Three phases of a 200 V servo motor, 2.7 A continuous and 8.1 A peak, enter through this socket on the housing's flat top, where water jets must stay out while the plug is on. From the socket's middle on that flat (x across, y toward the shaft's end, z outward) the housing has a 9.6 x 3 mm window at (1.75, -5.5), a 2.5 mm dowel hole at (5.7, 2.8), M2 threads at (10.6, 6.6) and (-10.6, -6.6), the first of which breaks through into the motor, and an earth stud at (-4.8, 1.3) with a 4 mm hexagon up to z 1.4 and a 1.4 mm pin up to z 7. The plug meets 0.6 mm thick blades at x -1.75, 1.75 and 5.25, y -1.2, after the earth pin, and is screwed down by M2 at the other two corners; a receptacle 7.5 mm below the flat takes the blades' tails at y -5.5, and 100,000 sockets go out a year.

The blades must be insulated, sealed and exactly placed, so flame-retardant PBT is moulded round them. Each cranks backwards inside the 2.6 mm base, with 0.8 mm of plastic above and below it. The tails leave through a sleeve of 9.3 x 2.7 mm that covers them to 0.3 mm above the receptacle and fits the window with 0.15 mm of play.

Blades stand 2.9 mm apart and 2.6 mm from the earth pin. They end at 6.6 mm, so the 7 mm earth pin makes first, and a shroud up to 7.2 mm guards them all.

One groove, 0.8 mm deep for 1 mm O-ring cord, runs round window, dowel and stud. All four screw positions lie outside it, so the base's screws go in with thread sealant, which closes the front one's hole into the motor. The earth pin passes through the base inside the groove with 0.1 mm of play all round, so the plug's own seal must keep water out of the shroud. Three of the groove's corners are R3; the one at the rear screw is R6, which leaves 1.5 mm of wall to that hole. Countersunk screws hold the base on one diagonal, and brass inserts take the plug's screws on the other.

CAD program (FreeCAD, mm):

```python
"""Power socket."""

import math

import FreeCAD as App
import Part
from FreeCAD import Vector

DRAFT = 1
M2_CLEAR = 2.4
GROOVE_W = 1.3
GROOVE_DEPTH = 0.8
POWER_BASE = (26.8, 19, 2.6)
POWER_BASE_R = 1.2
POWER_HOLES = (10.6, 6.6)  # screws on one diagonal, the plug's inserts on the other
POWER_HEAD = 3.8
POWER_FOOT = (0.7, 0.5)  # the blend along the base's front: its width, and the land under it
POWER_SHROUD, SHROUD_WALL, SHROUD_R, SHROUD_KEY = (15, 8.2, 4.6), 1.1, 1.6, 1.2
SEALED, SEALED_AT, SEALED_R = (15.8, 12), (-0.5, -1.1), (3, 6)  # what the socket's O-ring encloses
CONTACT_T, CONTACT_W, CONTACT_PITCH, CONTACTS = 0.6, 1.4, 3.5, 3  # 2.9 between phases, 2.6 to the earth stud
CONTACT_AT, CONTACT_TOP, CONTACT_COVER = (1.75, -1.2), 6.6, 0.8
CONTACT_CRANK, CONTACT_DROP, CONTACT_TAIL = 5.5, 11.8, 1
SLEEVE = (9.3, 2.7, 7.2)
SLEEVE_R = 1
SLEEVE_AT = (CONTACT_AT[0], -CONTACT_CRANK)
INSERT_D = 3
EARTH_AT = (-4.8, 1.3)
STUD_PIN = (1.4, 7.1)
STUD_ROOM = (4.9, 1.6)
POWER_SCREWS = [POWER_HOLES, (-POWER_HOLES[0], -POWER_HOLES[1])]
POWER_INSERTS = [(-x, y) for x, y in POWER_SCREWS]
CONTACT_X = [CONTACT_AT[0] + (k - (CONTACTS - 1) / 2) * CONTACT_PITCH for k in range(CONTACTS)]  # U, V, W
CONTACT_PLACES = [Vector(x - CONTACT_T / 2, 0, 0) for x in CONTACT_X]


def rounded_rectangle(width, depth, radii, z=0, at=(0, 0)):
    """A wire centred on at; the radii run counterclockwise from the corner at low x and y."""
    arcs = []
    for k, (sx, sy) in enumerate([(-1, -1), (1, -1), (1, 1), (-1, 1)]):
        r = radii[k]
        center = Vector(at[0] + sx * (width / 2 - r), at[1] + sy * (depth / 2 - r), z)
        start = (180 + 90 * k) % 360
        arcs.append(Part.makeCircle(r, center, Vector(0, 0, 1), start, start + 90))
    edges = []
    for k, arc in enumerate(arcs):
        following = arcs[(k + 1) % 4]
        edges += [arc, Part.makeLine(arc.Vertexes[-1].Point, following.Vertexes[0].Point)]
    return Part.Wire(edges)


def drafted_box(width, depth, radius, z, height, at=(0, 0), angle=DRAFT):
    """A rounded box from z, up or down, that narrows by the draft angle."""
    inset = abs(height) * math.tan(math.radians(angle))
    start = rounded_rectangle(width, depth, [radius] * 4, z, at)
    end = rounded_rectangle(width - 2 * inset, depth - 2 * inset, [radius - inset] * 4, z + height, at)
    return Part.makeLoft([start, end], True, True)


def shroud(size, z):
    """The wall round a socket's contacts, with a rib that keys the plug."""
    width, depth, height = size
    wall = drafted_box(width, depth, SHROUD_R, z, height, angle=DRAFT / 2)
    room = drafted_box(width - 2 * SHROUD_WALL, depth - 2 * SHROUD_WALL, SHROUD_R - SHROUD_WALL, z, height, angle=-DRAFT)
    key = drafted_box(SHROUD_KEY, SHROUD_KEY, 0.3, z, height, (width / 8, depth / 2 - SHROUD_WALL))
    return wall.cut(room).fuse(key).removeSplitter()


def sealed_section(grow):
    """The inner edge of the power socket's O-ring groove, grown outward by grow."""
    small, large = SEALED_R[0] + grow, SEALED_R[1] + grow
    radii = [large, small, small, small]  # keeps the groove off the rear screw's hole
    return Part.Face(rounded_rectangle(SEALED[0] + 2 * grow, SEALED[1] + 2 * grow, radii, at=SEALED_AT))


def power_socket_body():
    (width, depth, height), (blend, land) = POWER_BASE, POWER_FOOT
    base, wall = drafted_box(width, depth, POWER_BASE_R, 0, height), shroud(POWER_SHROUD, height)
    groove = sealed_section(GROOVE_W).cut(sealed_section(0)).extrude(Vector(0, 0, GROOVE_DEPTH))
    sleeve = drafted_box(*SLEEVE[:2], SLEEVE_R, 0, -SLEEVE[2], SLEEVE_AT, DRAFT / 2)

    base = base.makeFillet(0.3, [e for e in base.Edges if e.CenterOfMass.z > height - 0.01])

    half = width / 2 - POWER_BASE_R
    foot = Part.makeBox(2 * half, 2 * blend, land + blend, Vector(-half, depth / 2 - blend, 0))
    foot = foot.cut(Part.makeCylinder(blend + 0.1, 2 * half,
                                      Vector(-half, depth / 2 + blend, land + blend + 0.1), Vector(1, 0, 0)))

    socket = base.fuse(foot).removeSplitter()
    socket = socket.fuse(wall).removeSplitter()
    socket = socket.cut(groove)
    socket = socket.fuse(sleeve).removeSplitter()

    earth = Vector(*EARTH_AT, 0)
    socket = socket.cut(Part.makeCylinder(STUD_ROOM[0] / 2, STUD_ROOM[1], earth))
    socket = socket.cut(Part.makeCylinder(STUD_PIN[0] / 2 + 0.1, height, earth))

    hole_r, head_r = M2_CLEAR / 2 - 0.1, POWER_HEAD / 2
    sink = head_r - hole_r  # 90 degree countersink
    for x, y in POWER_SCREWS:
        socket = socket.cut(Part.makeCylinder(hole_r, height, Vector(x, y, 0)))
        socket = socket.cut(Part.makeCone(hole_r, head_r, sink, Vector(x, y, height - sink)))
    for x, y in POWER_INSERTS:
        socket = socket.cut(Part.makeCylinder(INSERT_D / 2, height, Vector(x, y, 0)))
    return socket


def make_power_contact():
    """A blade, cranked back inside the socket's floor; its tail plugs into the receptacle behind the stator."""
    near, far = CONTACT_AT[1] + CONTACT_W / 2, CONTACT_AT[1] - CONTACT_W / 2
    back, front = -CONTACT_CRANK - CONTACT_TAIL / 2, -CONTACT_CRANK + CONTACT_TAIL / 2
    low, high = CONTACT_COVER, CONTACT_COVER + CONTACT_TAIL
    c = CONTACT_T / 2  # chamfer on both tips
    flat = [(near, CONTACT_TOP - c), (near - c, CONTACT_TOP), (far + c, CONTACT_TOP), (far, CONTACT_TOP - c),
            (far, high), (back, high),
            (back, -CONTACT_DROP + c), (back + c, -CONTACT_DROP), (front - c, -CONTACT_DROP), (front, -CONTACT_DROP + c),
            (front, low), (near, low)]
    points = [Vector(0, y, z) for y, z in flat]
    return Part.Face(Part.makePolygon(points + points[:1])).extrude(Vector(CONTACT_T, 0, 0))


body, contact = power_socket_body(), make_power_contact()
socket = body
for place in CONTACT_PLACES:
    socket = socket.cut(contact.translated(place))

result = socket.removeSplitter()
Part.show(result)
```
